- Two of these cross a table frame, 700 mm apart, and carry the rails on which a robot arm stands.
- Datum: the table's middle; heights above the floor.
- Ends: side rails 1,220 mm apart, each with an M8 clearance hole at 810 mm.
- Inner face: two 40 × 80 rails butt against it, 95 mm each side of the middle, with M8 threads in their ends at 770 and 810 mm.
- Outer face: a 40 mm leg stands against it at the middle and is held by slot nuts for 8 mm slots.
- Top: the table top lies at 830 mm. Below there is free room.
- The arm's peak moment of 520 N m puts 743 N up or down on each.
- 3,000 a year.

Bending stiffness matters most, because any sag tips the arm. I set a 40 × 80 slotted profile on edge, from 750 to 830 mm. Upright it has about 94 cm⁴, against 12 cm⁴ for a 40 × 40. With 743 N at mid-span and no leg it would still sag 0.4 mm, so the leg at the middle carries the force and the bearer spreads it to both rails. The leg's foot must be anchored to the floor, or it holds only against the downward force.

Its height also lets both threads of each butting rail be used. Four 9 mm holes, 95 mm each side of the middle and 40 mm apart in height, take bolts through the bearer, so those joints resist twisting.

It is sawn to 1,220 mm from 6063-T6, drilled, tapped M8 in the ends and anodised. The slot on the top edge is closed.

The model, in build123d:

```python
"""Bearer. It lies along z from one end, with the table's middle at z = 610; +x is up, and x = 0 is 790 mm above the floor."""

import math
from collections import namedtuple
from build123d import *

SUB = Mode.SUBTRACT


def left(y, x=0, z=0):
    """A face that looks along +y. Its own x is x, its own y is -z."""
    return Plane((x, y, z), x_dir=(1, 0, 0), z_dir=(0, 1, 0))


def top(z, x=0, y=0):
    return Plane((x, y, z), x_dir=(1, 0, 0), z_dir=(0, 0, 1))


def under(z, x=0, y=0):
    return Plane((x, y, z), x_dir=(1, 0, 0), z_dir=(0, 0, -1))


def front(x, y=0, z=0):
    return Plane((x, y, z), x_dir=(0, 1, 0), z_dir=(1, 0, 0))


def polar(r, angle):
    return r * math.cos(math.radians(angle)), r * math.sin(math.radians(angle))


def normals(rounds):
    """The outward direction of each straight that joins a round (u, v, radius) to the next, anticlockwise. A negative radius is a hollow."""
    return [math.degrees(math.atan2(b[1] - a[1], b[0] - a[0]) - math.acos((a[2] - b[2]) / math.dist(a[:2], b[:2]))) for a, b in zip(rounds, rounds[1:] + rounds[:1])]


def arcs_of(rounds):
    """For each round: centre, radius, the direction at which its arc starts, and its sweep."""
    if len(rounds) == 1:
        return [(Vector(rounds[0][:2]), rounds[0][2], 90, 360)]
    ways = normals(rounds)
    return [(Vector(u, v), r, ways[k - 1], (ways[k] - ways[k - 1]) % 360 - 360 * (r < 0)) for k, (u, v, r) in enumerate(rounds)]


def outline(rounds, inset=0):
    """The face that a string drawn round the rounds encloses."""
    arcs = [[c + Vector(polar(r - inset, a + sweep * t)) for t in (0, 0.5, 1)] for c, r, a, sweep in arcs_of(rounds)]
    if len(rounds) == 1:
        return Face(Wire.make_circle(rounds[0][2] - inset, top(0, *rounds[0][:2])))
    return Face(Wire([e for a, b in zip(arcs, arcs[1:] + arcs[:1]) for e in (Edge.make_three_point_arc(*a), Edge.make_line(a[2], b[0]))]))


def eased(corners):
    """Lines and arcs through corners (u, v) or (u, v, radius)."""
    edges, here = [], Vector(corners[0][:2])
    for a, b, c in zip(corners, corners[1:], corners[2:]):
        p, radius = Vector(b[:2]), b[2] if len(b) > 2 else 0
        to, on = (Vector(a[:2]) - p).normalized(), (Vector(c[:2]) - p).normalized()
        half = math.radians(to.get_angle(on)) / 2
        leg = radius / math.tan(half)
        edges.append(Edge.make_line(here, p + to * leg))
        if radius:
            edges.append(Edge.make_three_point_arc(p + to * leg, p + (to + on).normalized() * (radius / math.sin(half) - radius), p + on * leg))
        here = p + on * leg
    return [*edges, Edge.make_line(here, Vector(corners[-1][:2]))]


def shape_of(corners):
    """The face inside a closed run of corners; the first one is sharp."""
    return Face(Wire(eased([*corners, corners[0]])))


def spun(corners, at=Plane.XY):
    """A solid of revolution about z, from corners (radius, z) or (radius, z, edge radius)."""
    return at * Solid.revolve(Plane.XZ * shape_of(corners), 360, Axis.Z)


def prism(face, low, high, at=Plane.XY):
    return at * Solid.extrude(Pos(0, 0, low) * face, (0, 0, high - low))


def band(inner, outer, low, high, at=Plane.XY):
    """A ring between two radii."""
    return spun([(inner, low), (outer, low), (outer, high), (inner, high)], at)


def rise(length, degrees):
    return length * math.tan(math.radians(degrees))


PITCH = {3: 0.5, 4: 0.7, 5: 0.8, 6: 1, 8: 1.25, 10: 1.5, 12: 1.75, 16: 1.5}
CLEAR = {3: 3.4, 4: 4.5, 5: 5.5, 6: 6.6, 8: 9, 10: 11}
LEAD_IN = 0.5
CENTRE = ((0, 0),)
Drilled = namedtuple("Drilled", "name face spots d depth point", defaults=(20,))  # point: slope of the drill's tip
Tapped = namedtuple("Tapped", "name face spots d depth")  # drilled three pitches deeper
Reamed = namedtuple("Reamed", "name face spots d depth")  # drilled 2 deeper
Pocket = namedtuple("Pocket", "name face spots d depth")
Seat = namedtuple("Seat", "name face spots d depth")  # H7, with a lead-in
Groove = namedtuple("Groove", "name face spots d depth")  # for a circlip; depth: of its floor
Track = namedtuple("Track", "name face spots d depth")  # for an O-ring in a face; d: of its middle
Rebate = namedtuple("Rebate", "name face spots d depth")  # seat of a face seal; d: of the spigot that centres it
CLIP_W = 1.3
TRACK_W = 4
REBATE_W = 6
Window = namedtuple("Window", "name face rounds inset depth")


def pilot_of(hole):
    """Diameter and depth of the drill that goes before a tap or a reamer."""
    if isinstance(hole, Tapped):
        return round(hole.d - PITCH[hole.d] + 0.01, 1), hole.depth + 3 * PITCH[hole.d]
    return (round(hole.d - 0.2, 1), hole.depth + 2) if isinstance(hole, Reamed) else (hole.d, hole.depth)


def span_of(groove):
    """Inner and outer radius of a groove in a face."""
    r = groove.d / 2
    return (r, r + REBATE_W) if isinstance(groove, Rebate) else (r - TRACK_W / 2, r + TRACK_W / 2)


def machine(features):
    """Cuts the features from the part that is being built."""
    for f in features:
        if isinstance(f, Window):
            add(prism(outline(f.rounds, f.inset), -f.depth, 0, f.face), mode=SUB)
            continue
        r, (drill, deep) = f.d / 2, pilot_of(f)
        if isinstance(f, (Track, Rebate)):
            add(band(*span_of(f), -f.depth, 0, f.face), mode=SUB)
            continue
        if isinstance(f, Pocket):
            wall = [(r, 0), (r, -f.depth), (0, -f.depth)]
        elif isinstance(f, Groove):
            wall = [(1, 0), (1, CLIP_W - f.depth), (r, CLIP_W - f.depth), (r, -f.depth), (0, -f.depth)]
        elif isinstance(f, Seat):
            wall = [(r + LEAD_IN, 0), (r, -LEAD_IN), (r, -f.depth), (0, -f.depth)]
        else:
            step = [] if isinstance(f, Drilled) else [(r, -f.depth), (drill / 2, -f.depth)]
            wall = [(r, 0), *step, (drill / 2, -deep), (0, -deep - rise(drill / 2, f.point if isinstance(f, Drilled) else 20))]
        with Locations(f.face):
            with Locations(*f.spots):
                add(spun([(0, 0), *wall]), mode=SUB)


P, SLOT, LIP, SLOT_W, SLOT_DEEP, CORE = 40, 8, 4.5, 20, 12, 6.8  # slotted profile
TABLE_HALF = 650
EDGE_Y = TABLE_HALF - P / 2
CROSS_L = 2 * EDGE_Y - P
PAD_BOLT = (55, 95)
FOOT_M = 12
Profile = namedtuple("Profile", "cells closed length holes tapped slit", defaults=(0,))  # along z from 0; holes are (z, axis, offset along x); the closed slot is opened as far as slit


def section_of(cells, closed):
    """Outline and voids of a profile of so many cells in a row along x; closed: no slot in its +x face."""
    h, middles = P / 2, [P * (k - (cells - 1) / 2) for k in range(cells)]
    slot = [(SLOT / 2, 0), (SLOT / 2, LIP), (SLOT_W / 2, LIP), (SLOT_W / 2, LIP + 2.5), (SLOT / 2 + 1, SLOT_DEEP)]
    slot = [(-u, v) for u, v in slot] + slot[::-1]
    half = lambda shut: [(middles[0] - h, -h), *[(x + u, v - h) for x in middles for u, v in slot], (middles[-1] + h, -h), *[(middles[-1] + h - v, u) for u, v in slot * (not shut)]]
    voids = [[(x + 10 + 7 * k, 14 * s) for k, s in ((0.5, 1), (0.5, 0.4), (0, 0.1), (0, -0.1), (0.5, -0.4), (0.5, -1))] for x in middles[:-1]]
    voids = [void + [(2 * x + P - u, v) for u, v in void[::-1]] for void, x in zip(voids, middles)]
    voids += [[(x + sx * u, sy * v) for u, v in ((12.5, 12.5), (18, 12.5), (18, 18), (12.5, 18))] for x, sx in ((middles[0], -1), (middles[-1], 1)) for sy in (1, -1)]
    voids += [[(middles[-1] + h - v, u) for u, v in slot[2:-2]]] * closed
    return half(closed) + [(-u, -v) for u, v in half(False)], voids, middles


def profile_cuts(p):
    across = {"x": lambda z, x: front(P * p.cells / 2, 0, z), "y": lambda z, x: left(P / 2, x, z)}
    cores = [(x, 0) for x in section_of(p.cells, p.closed)[2]]
    return ([Drilled("bolt", across[axis](z, x), CENTRE, CLEAR[8], P * (p.cells if axis == "x" else 1) + 1) for z, axis, x in p.holes]
            + [Tapped("foot" if end == "foot" else "end bolt", top(p.length) if end == "end" else under(0), cores, FOOT_M if end == "foot" else 8, 26) for end in p.tapped])


def slit_of(p):
    face = Plane((P * p.cells / 2, 0, 0), x_dir=(0, 0, 1), z_dir=(1, 0, 0))
    return [Window("slot for the pane", face, [(p.slit, 0, SLOT / 2), (-SLOT, 0, SLOT / 2)], 0, LIP + 1)] if p.slit else []


def extrusion(p, low=0, high=0):
    outside, voids, middles = section_of(p.cells, p.closed)
    with BuildSketch(Plane.XY.offset(low)) as section:
        add(shape_of(outside))
        for void in voids:
            add(shape_of(void), mode=SUB)
        with Locations(*[(x, 0) for x in middles]):
            Circle(CORE / 2, mode=SUB)
    return Solid.extrude(section.sketch.face(), (0, 0, p.length + high - low))


ENDS = ("start", "end")
BEARER = Profile(2, True, CROSS_L, [(CROSS_L / 2 + s * PAD_BOLT[1], "y", x) for s in (1, -1) for x in (P / 2, -P / 2)], ENDS)
p = BEARER

with BuildPart() as bar:
    add(extrusion(p))
    machine(profile_cuts(p) + slit_of(p))

result = bar.part
```
